Under the top skin of an ABS robot housing we need a plate that carries the mast and two loose covers. Datum: mast axis, skin's underside; x sideways, y rearward.

- The skin has a 276 x 262 opening and is flat to y = ±139. The side panels slope down and outward at 45° from x = ±160.6, to upright walls at ±172.
- Mast socket: four 3.5 mm screws from below, at 45° on a 106 circle. A shove brings 53 N m.
- Fog pipe: 75 mm, on the axis, ending 6 below the skin.
- Filler at (-85, 78): rim 84 inside, 100 outside, 14 below the skin. A foam ring seals it to the plate and wants 3 to 5 mm.
- Level sensor at (-95, -50): 34 mm boss, its hexagon reaching 6 below the skin.
- Fingers reach through the covers at (±108, 0).

One per robot, 200 a year.

ABS again, so that it bonds to skin and side panels with the same cement. The plate is 10 mm thick, which leaves the filler's foam 4 mm, and it is routed from flat stock: holes first, then the outline.

It measures 339 x 278. That laps the skin by 8 mm at front and rear and about 23 mm at the sides, and 9 mm bevels along both side edges lie against the sloping panels. The plate so ties three pieces of the housing together.

The shove bends it most at the central hole. Half of 53 N m on the remaining 201 mm of width, 10 thick, is 8 MPa, against about 40 for ABS.

That hole is 77, 1 mm clear of the fog pipe. The filler's is 84, in line with its rim; the sensor's 44, with room round the hexagon; the finger holes are 26. Four 4 mm holes take the socket's screws.

CAD program (FreeCAD, mm):

```python
"""Ledge."""

import math
import FreeCAD as App
import Part
from FreeCAD import Vector

CLEAR = {3: 3.4, 3.5: 4, 4: 4.5, 5: 5.5, 6: 6.6, 10: 10.5}
GLUE_LINE = 0.1


def polar(bearing, r, z=None):
    x, y = r * math.sin(math.radians(bearing)), -r * math.cos(math.radians(bearing))
    return (x, y) if z is None else (x, y, z)


def both(*points):
    """Each point and its twin across the middle plane."""
    return [(s * p[0], *p[1:]) for p in points for s in (1, -1)]


def corners(x, y):
    return both((x, -y), (x, y))


BOX_X = 175
BOX_Y = 174
BOX_R = 35
BEVEL = 13
BOX_WALL = 3
FINGER_HOLE = (108, 0)
FINGER_D = 20
LEDGE_T = 10
LEDGE_BEVEL = 9
SWITCH_ROOM = 44
BEVEL_IN = BOX_X - BEVEL + BOX_WALL - (BOX_WALL + GLUE_LINE) * math.sqrt(2)  # where the bevel's glue line meets the skin's underside
LEDGE_X = BEVEL_IN + LEDGE_BEVEL
SOCKET_PCD = 106
SOCKET_SCREWS = [polar(a, SOCKET_PCD / 2) for a in (45, 135, 225, 315)]
SUMP = (95, -50)
TANK_BOSSES = corners(SUMP[0], -SUMP[1])
FILLER = (-85, 78)
FILLER_WELL = 84
TANK_SWITCH = TANK_BOSSES[1]
RISER_D = 75


def holes(part, points, d):
    """Through holes along z in the part."""
    return part.cut([Part.makeCylinder(d / 2, 3000, Vector(x, y, -1500)) for x, y in points])


LEDGE_HOLES = [([(0, 0)], RISER_D + 2), ([FILLER], FILLER_WELL), ([TANK_SWITCH], SWITCH_ROOM), (both(FINGER_HOLE), FINGER_D + 6)]
LEDGE_Y = BOX_Y - BOX_R


def make_ledge():
    """Bonded under the top and to both side panels, whose seams it laps. It carries the covers and the mast. z = 0 is its own underside, 10 below the skin's."""
    profile = [
        (-LEDGE_X, 0),
        (LEDGE_X, 0),
        (LEDGE_X, LEDGE_T - LEDGE_BEVEL),
        (BEVEL_IN, LEDGE_T),
        (-BEVEL_IN, LEDGE_T),
        (-LEDGE_X, LEDGE_T - LEDGE_BEVEL),
        (-LEDGE_X, 0),
    ]
    wire = Part.makePolygon([Vector(x, -LEDGE_Y, z) for x, z in profile])
    ledge = Part.Face(wire).extrude(Vector(0, 2 * LEDGE_Y, 0))
    for points, d in LEDGE_HOLES:
        ledge = holes(ledge, points, d)
    return holes(ledge, SOCKET_SCREWS, CLEAR[3.5])


result = make_ledge()
Part.show(result)
```
